When a robot's upright axis overruns, this piece on the turning band must push a loose slider against a crush block, in either direction, with up to 200 kN. The band is steel, 43 mm thick, with a flat underside. Below that face the piece runs between a hub of radius 235 mm, which turns with it, and a fixed lip of radius 265 mm. Fixed blocks pass 24 mm below the face. The slider starts 0.5 mm below the band, fills the same gap and spans 40°. At the end of its travel its middle stands 216° from the piece's zero position, and contact must come when the axis has turned 188°. Sixty a year; the space is dry.

The angles settle the length. The slider's near face stands at 216 - 20 = 196°, and the axis at 188°, so the dog reaches 8° to either side of its middle, about 70 mm in all. Its ends lie on radii and meet the slider flat.

Radially it runs from 236 to 264 mm, 1 mm clear of hub and lip. It hangs 20 mm below the band, which clears the fixed blocks by 4 mm. Less the rounded corners, the contact is about 22 × 19.5 mm, so 200 kN presses with some 470 MPa. That calls for tempered 42CrMo4.

Screws alone shouldn't carry such a shear. The dog is 40 mm high, and its upper half sits in a pocket in the band, whose end wall takes the push. Two M12 screws, with heads sunk 13 mm, hold it against tipping. It is milled from flat bar and blackened.

CAD program (CadQuery, mm):

```python
"""Stop dog, drawn upside down: z = 0 is its upper face, on the pocket's floor 20 mm above the band's underside, and z points down. The band turns about the z axis; x runs through the dog's middle."""

import math
import cadquery as cq

CLEARANCE = {12: 13.5}
COUNTERBORE = {12: 20}


def polar(radius, angle):
    return radius * math.cos(math.radians(angle)), radius * math.sin(math.radians(angle))


def sector(inner, outer, half, back, r):
    """A piece of a ring about +x, with round corners; its ends lie parallel to the radii at half, and back behind them."""
    inside, outside = ([(*polar(size, side * (half - math.degrees(math.asin((back + r) / size)))), r) for side in (-1, 1)] for size in (inner + r + 0.01, outer - r + 0.01))
    return [outside[0], (0, 0, outer), outside[1], inside[1], (0, 0, -inner), inside[0]]


def belt(circles):
    """A line drawn anticlockwise round circles (x, y, r); one with a negative r dents it. For each arc: x, y, r, first angle, sweep."""
    leave = [math.degrees(math.atan2(y1 - y0, x1 - x0) - math.acos((r0 - r1) / math.hypot(x1 - x0, y1 - y0)))
             for (x0, y0, r0), (x1, y1, r1) in zip(circles, circles[1:] + circles[:1])]
    return [(x, y, r, leave[k - 1], (leave[k] - leave[k - 1]) % 360 - 360 * (r < 0)) for k, (x, y, r) in enumerate(circles)]


def outline(circles):
    arcs = []
    for x, y, r, first, sweep in belt(circles):
        points = [polar(r, first + sweep * t) for t in (0, 0.5, 1)]
        arcs.append([(x + dx, y + dy) for dx, dy in points])
    line = cq.Workplane("XY").moveTo(*arcs[-1][2])
    for start, middle, end in arcs:
        line = line.lineTo(*start).threePointArc(middle, end)
    return line.close()


RING_SEAT = 536
CASE1_D = 470
STOP1_R, DOG_HALF, DOG_HIGH, DOG_STEP = (CASE1_D + RING_SEAT) / 4, 8, 40, 9
RING_LIP = 530
STOP1_SCREWS = [polar(STOP1_R - 1.5, side * DOG_STEP / 2) for side in (-1, 1)]
DOG_OUTLINE = sector(CASE1_D / 2 + 1, RING_LIP / 2 - 1, DOG_HALF, 0, 3)

result = (
    outline(DOG_OUTLINE)
    .extrude(DOG_HIGH)
    .faces(">Z")
    .workplane(origin=(0, 0, 0))
    .pushPoints(STOP1_SCREWS)
    .cboreHole(CLEARANCE[12], COUNTERBORE[12], 13)
)
```
